The rear of a robot's base is a box with an opening 184 mm wide, from 28 to 148 mm above the base's foot. This part closes it and carries the electrical connections.

Positions are (across, up) in mm from the centreline and the foot, seen from inside:
- Base threads M6: (±102, 30), (±101, 146), (±40, 157), (±40, 19)
- Power socket, 44 mm body, at (60, 68); signal socket, 26 mm, at (60, 128). Each has four M3 screws, on circles of 58 and 40 mm
- Six push buttons under rubber boots, 10 mm holes, every 16 mm from (−70, 130) to (10, 130); the boots grip a 3 mm edge
- Two circuit boards on pressed-in standoffs, 4.2 mm holes: across −81 and 21, up 37, 91, 104 and 140
- A flat 1 mm rubber gasket lies behind it; IP67
- The box's rear face is about 230 × 160 mm
- 200 a year

Everything here is a hole in a flat sheet, so I laser-cut it from S235 and leave only the small holes and threads for a drill jig. Zinc plating protects it.

The boots settle the thickness at 3 mm. That also gives the M3 socket screws six turns of thread, so no loose nuts are needed inside the box.

The plate is 224 × 156 mm. It overlaps the opening by 20 mm at the sides and 18 mm above and below, which leaves a continuous land for the gasket outside the boards and sockets. The eight 6.6 mm screw holes lie in that land, no more than 116 mm apart, to keep the rubber pressed between them. Between the two socket holes 24.5 mm of sheet remains. The corners are rounded to 6 mm.

The model, in build123d:

```python
"""Connector plate."""

import math
from collections import namedtuple
from build123d import *

LEAD_IN = 0.5
CENTRE = (0, 0)
PITCH = {3: 0.5, 4: 0.7, 5: 0.8, 6: 1, 8: 1.25, 10: 1.5, 12: 1.75, 16: 2}
TAP_DRILL = {3: 2.5, 4: 3.3, 5: 4.2, 6: 5, 8: 6.8, 10: 8.5, 12: 10.2, 16: 14}
CLEAR = {3: 3.4, 4: 4.5, 5: 5.5, 6: 6.6, 8: 9, 10: 11, 12: 13.5, 16: 18.5}


def polar(radius, angle, about=CENTRE):
    return about[0] + radius * math.cos(math.radians(angle)), about[1] + radius * math.sin(math.radians(angle))


def bolt_circle(diameter, count, start=0, about=CENTRE):
    return [polar(diameter / 2, start + 360 * k / count, about) for k in range(count)]


def both(spots):
    """Each spot and its twin on the other side of the first coordinate's zero."""
    return [(side * u, v) for u, v in spots for side in (-1, 1)]


SKIRT_FROM = 8
BOX_HALF = 115
BOX_TOP = 168
PANEL_T = 3
PANEL_HOLES = both([(102, 30), (101, 146), (40, 157), (40, 19)])
BRAKE_BOARD, BRAKE_BOARD_AT = (110, 44), (-30, 122)
MEASURE_BOARD, MEASURE_BOARD_AT = (110, 62), (-30, 64)
BUTTONS, BUTTON_HOLE = [(16 * k - 40, 8) for k in range(6)], 10
POWER_SOCKET, SIGNAL_SOCKET = (60, 68), (60, 128)


def point(axis, spot, level):
    u, v = spot[:2]
    return Vector({"X": (level, u, v), "Y": (u, level, v), "Z": (u, v, level)}[axis[-1]])


def sign(side):
    return -1 if side[0] == "-" else 1


def facing(side, level=0, spot=CENTRE, turn=0):
    """The plane at that level which looks toward side, its x turned about the axis."""
    return Plane(point(side, spot, level), point(side, polar(1, turn), 0), point(side, CENTRE, sign(side)))


def outline(axis, level, corners):
    """A closed outline through corners (u, v) or (u, v, radius)."""
    spots, ends = [point(axis, c, level) for c in corners], []
    for k, (corner, p) in enumerate(zip(corners, spots)):
        if len(corner) == 2:
            ends.append((p, None, p))
            continue
        a, b = (spots[k - 1] - p).normalized(), (spots[(k + 1) % len(spots)] - p).normalized()
        half, r = math.radians(a.get_angle(b)) / 2, corner[2]
        ends.append((p + a * r / math.tan(half), p + (a + b).normalized() * (r / math.sin(half) - r), p + b * r / math.tan(half)))
    edges = []
    for (start, middle, end), following in zip(ends, ends[1:] + ends[:1]):
        edges += [Edge.make_three_point_arc(start, middle, end)] if middle else []
        edges.append(Edge.make_line(end, following[0]))
    return Wire(edges)


def oblong(u0, u1, v0, v1, radius=0):
    return [(u, v, radius) if radius else (u, v) for u, v in ((u0, v0), (u1, v0), (u1, v1), (u0, v1))]


def prism(axis, corners, start, end):
    return Solid.extrude(Face(outline(axis, start, corners)), point(axis, CENTRE, end - start))


def spun(axis, profile, spot=CENTRE):
    """A profile of (radius, level) or (radius, level, fillet), revolved about the axis through spot."""
    face = Face(outline("Y", 0, profile))
    return Solid.revolve(face, 360, Axis.Z).moved(facing(axis[-1], 0, spot, 17).location)


def rod(axis, diameter, start, end, spot=CENTRE):
    return Solid.make_cylinder(diameter / 2, abs(end - start), facing(axis[-1], min(start, end), spot))


def turned_about_z(solid, angle):
    return solid.rotate(Axis.Z, angle)


Cut = namedtuple("Cut", "name kind side spots size top bottom cored island place", defaults=(0, 0, Location()))
POCKET_R = 11


def corner_radius(cut):
    return cut.size[1] / 2 if cut.kind == "keyway" else (*cut.size, POCKET_R)[3]


def tap_reach(cut):
    """The level to which a blind thread's core hole is drilled."""
    return cut.bottom - sign(cut.side) * 2 * PITCH[cut.size]


def removed_by(cut, spot):
    place, depth = cut.place * facing(cut.side, cut.top, spot).location, abs(cut.top - cut.bottom)
    if isinstance(cut.size, tuple):
        (length, width, turn), radius = cut.size[:3], corner_radius(cut) - 0.01 * (cut.kind == "keyway")
        return [turned_about_z(prism("Z", oblong(-length / 2, length / 2, -width / 2, width / 2, radius), -depth, 0), turn * sign(cut.side) * (-1 if "Y" in cut.side else 1)).moved(place)]
    r = cut.size / 2
    if cut.kind == "seat":
        return [spun("Z", [(0, -depth), (r, -depth), (r, -LEAD_IN), (r + LEAD_IN, 0), (0, 0)]).moved(place)]
    if cut.island:
        return [spun("Z", oblong(cut.island / 2, r, -depth, 0)).moved(place)]
    if cut.kind == "tap":
        core, reach = TAP_DRILL[cut.size] / 2, abs(cut.top - tap_reach(cut))
        return [spun("Z", [(0, -reach), (core, -reach), (core, -depth), (r, -depth), (r, 0), (0, 0)]).moved(place)]
    return [rod(cut.side, cut.size, cut.top, cut.bottom, spot).moved(cut.place)]


def machine(cuts):
    """Takes the features out of the part that is being built."""
    for cut in cuts:
        add([solid for spot in cut.spots for solid in removed_by(cut, spot)], mode=Mode.SUBTRACT)


def about(spots, centre):
    return [(u + centre[0], v + centre[1]) for u, v in spots]


Flat = namedtuple("Flat", "thickness corners holes windows cuts edge", defaults=((), (), 0))  # holes: (diameter, spots); edge: the chamfer on both faces


def board_holes(size, centre=CENTRE):
    return about([(a * (size[0] / 2 - 4), b * (size[1] / 2 - 4)) for a in (-1, 1) for b in (-1, 1)], centre)


SOCKETS = [(POWER_SOCKET, 44), (SIGNAL_SOCKET, 26)]
STANDOFF_HOLES = board_holes(BRAKE_BOARD, BRAKE_BOARD_AT) + board_holes(MEASURE_BOARD, MEASURE_BOARD_AT)
SOCKET_HOLES = [h for spot, d in SOCKETS for h in bolt_circle(d + 14, 4, 45, spot)]
PANEL_OUTLINE = oblong(3 - BOX_HALF, BOX_HALF - 3, SKIRT_FROM + 2, BOX_TOP - 2, 6)
CONNECTOR_PLATE = Flat(PANEL_T, PANEL_OUTLINE, [(CLEAR[6], PANEL_HOLES), (BUTTON_HOLE, about(BUTTONS, BRAKE_BOARD_AT)), *((d + 0.5, [spot]) for spot, d in SOCKETS)], (),
                       [Cut("standoffs", "drill", "+Z", STANDOFF_HOLES, 4.2, PANEL_T, 0), Cut("socket screws", "tap through", "+Z", SOCKET_HOLES, 3, PANEL_T, 0)])


def flat_face(plate):
    with BuildSketch() as face:
        add(Face(outline("Z", 0, plate.corners)))
        for window in plate.windows:
            add(Face(outline("Z", 0, window)), mode=Mode.SUBTRACT)
        for diameter, spots in plate.holes:
            with Locations(*spots):
                Circle(diameter / 2, mode=Mode.SUBTRACT)
    return face.sketch


plate = CONNECTOR_PLATE

with BuildPart() as flat:
    extrude(flat_face(plate), plate.thickness, dir=(0, 0, 1))
    if plate.edge:
        chamfer(flat.faces().filter_by(Plane.XY).edges(), plate.edge)
    machine(plate.cuts)

result = flat.part
```
